- Passes the stroke of a thermostat's capsule to a snap-action strip.
- Datum: front face of the capsule's foil, at rest with the bulb at −10 °C; z forward, on the capsule's axis.
- Foil: 0.1 mm stainless spring steel, flat only to radius 2.3. It flexes outside that. It moves forward about 9 µm a kelvin.
- Strip: its rear face lies at z 4.23 with the dial at its top mark, 60 °C. It should be reached when the bulb is at about 60 °C; a screw elsewhere trims the rest. The strip tilts slightly as it snaps.
- Two lugs stand either side, 4.8 mm from the axis, from z 2.3 up; they come 0.6 mm further back as the dial turns to 0 °C.
- Thrust: up to 5 N, many thousand cycles.
- Wanted: 50,000 a year.

From −10 to 60 °C the foil moves 70 × 0.009 = 0.63 mm. The strip lies 4.23 mm away, so the pad is 3.6 mm high.

It must weld to stainless foil, so it is stainless 304, and its plain round shape comes from cold heading in one blow.

The foot is Ø4.2, which spreads the weld yet stays inside the foil's flat middle, so the waves keep their full flex. It is 1 mm thick and slopes into a Ø2.5 stem, which passes the lugs with more than 3 mm to spare on each side.

The tip narrows to Ø0.8. It therefore pushes close to the axis even when the strip tilts, and the tipping point hardly wanders.

The model, in FreeCAD:

```python
"""Pad."""

import FreeCAD as App
import Part
from FreeCAD import Vector

PAD_H = 3.6

PAD_PROFILE = [(0, PAD_H), (0.4, PAD_H), (1.25, PAD_H - 0.4), (1.25, 1.2), (2.1, 1), (2.1, 0), (0, 0)]

points = [Vector(r, 0, z) for r, z in PAD_PROFILE]
profile = Part.Face(Part.makePolygon(points + points[:1]))
result = profile.revolve(Vector(0, 0, 0), Vector(0, 0, 1), 360)

Part.show(result)
```
